Inside each metal lampholder the cord's earth core needs a sound connection to both the body and the cap above it. Design the piece that provides it and also keeps the switch insert from lifting out.

Datum: the body's top rim, with x toward the switch key.

- Rim: 30 mm bore, 31.8 mm outside, with two 4 mm notches on the y axis.
- Cap: a flat 31.6 mm flange clamps down from above. Two tabs, 3.7 mm wide, pass downward with their inner faces 15.2 mm from the axis.
- Insert: its top is 0.4 mm below the rim. Wire terminals, 6 mm across, at y = ±7 mm must stay open. A pocket, 6 mm across and 3 mm deep, is 9 mm from the axis at 145°.
- Earth screw: M3 × 5, with tag and washer 1.2 mm thick, above that pocket.

The cap leaves about 12 mm of height above the rim. We need 30,000 a year.

Clamped between cap and body, a flat plate touches both without any extra joint. It is C260 brass, 2 mm thick, stamped in a progressive die and left bare for contact.

The outline is 31.6 mm, like the flange above, so it bears on the rim over a band 0.8 mm wide. Two notches let the cap's tabs through and key the plate. It overlaps the insert's edge and traps it with 0.4 mm of play.

A 25 mm window opens the terminals and the cord's way in. From its edge an 8.5 mm wide tongue reaches in to carry the earth screw. Beside the notches the ring is still 2.2 mm wide, more than its thickness, so it can be pierced cleanly.

A 1.2 mm collar under the tongue makes the M3 thread 3.2 mm long, about six turns. The screw's end stands 0.6 mm below it, inside the pocket.

The collar is 4 mm across, because the die raises it from the brass of its own bore. Round a 2.75 mm bore for a formed thread it takes 8.0 mm³, and the bore yields 11.9 mm³. A collar 5 mm across would take 16.4 mm³, 4.5 mm³ more than there is.

The model, in FreeCAD:

```python
"""Earth plate. Lies between cap and body, bonds both, and traps the insert."""

from math import cos, hypot, radians, sin
import FreeCAD as App
import Part
from FreeCAD import Vector

EDGE = 0.3
M3 = 3
NOTCH_W = 4
CAP_T, CAP_BEND, FLANGE_D = 0.6, 0.5, 31.6
TAB_ROOT = FLANGE_D / 2 - CAP_T - CAP_BEND
PLATE_T, PLATE_BORE, PLATE_COLLAR, TONGUE_W = 2, 25, 1.2, 8.5
COLLAR_D = 4  # raised from the brass of its own bore, which wouldn't fill 5
EARTH_R, EARTH_ANGLE = 9, 145  # the earth screw; its tag lies along -y, clear of the cord's way in
EARTH_AT = (EARTH_R * cos(radians(EARTH_ANGLE)), EARTH_R * sin(radians(EARTH_ANGLE)))

Z = Vector(0, 0, 1)


def upright_edges(shape):
    return [e for e in shape.Edges if abs(e.tangentAt(e.FirstParameter).z) > 0.99]


def plate_outline():
    notch = Part.makeBox(NOTCH_W, NOTCH_W, PLATE_T, Vector(-NOTCH_W / 2, TAB_ROOT, 0))
    notch = notch.makeFillet(CAP_BEND, upright_edges(notch))
    disc = Part.makeCylinder(FLANGE_D / 2, PLATE_T)
    return disc.cut(notch).cut(notch.rotated(Vector(), Z, 180))


def plate_window():
    r = TONGUE_W / 2
    far = EARTH_R + PLATE_BORE
    a, b = Vector(EARTH_R, r, 0), Vector(EARTH_R, -r, 0)
    c, d = Vector(far, -r, 0), Vector(far, r, 0)
    outline = Part.Wire([
        Part.Arc(a, Vector(EARTH_R - r, 0, 0), b).toShape(),
        Part.LineSegment(b, c).toShape(),
        Part.LineSegment(c, d).toShape(),
        Part.LineSegment(d, a).toShape(),
    ])
    tongue = Part.Face(outline).extrude(Vector(0, 0, PLATE_T)).rotated(Vector(), Z, EARTH_ANGLE)
    window = Part.makeCylinder(PLATE_BORE / 2, PLATE_T).cut(tongue)
    corners = [
        e
        for e in upright_edges(window)
        if e.CenterOfMass.x < 0 and hypot(e.CenterOfMass.x, e.CenterOfMass.y) > PLATE_BORE / 2 - EDGE
    ]
    return window.makeFillet(PLATE_T / 2, corners)


collar_base = Vector(*EARTH_AT, -PLATE_COLLAR)
collar = Part.makeCylinder(COLLAR_D / 2, PLATE_COLLAR, collar_base)
hole = Part.makeCylinder(M3 / 2, PLATE_COLLAR + PLATE_T, collar_base)

plate = plate_outline().cut(plate_window()).fuse(collar).cut(hole).removeSplitter()

result = plate
Part.show(result)
```
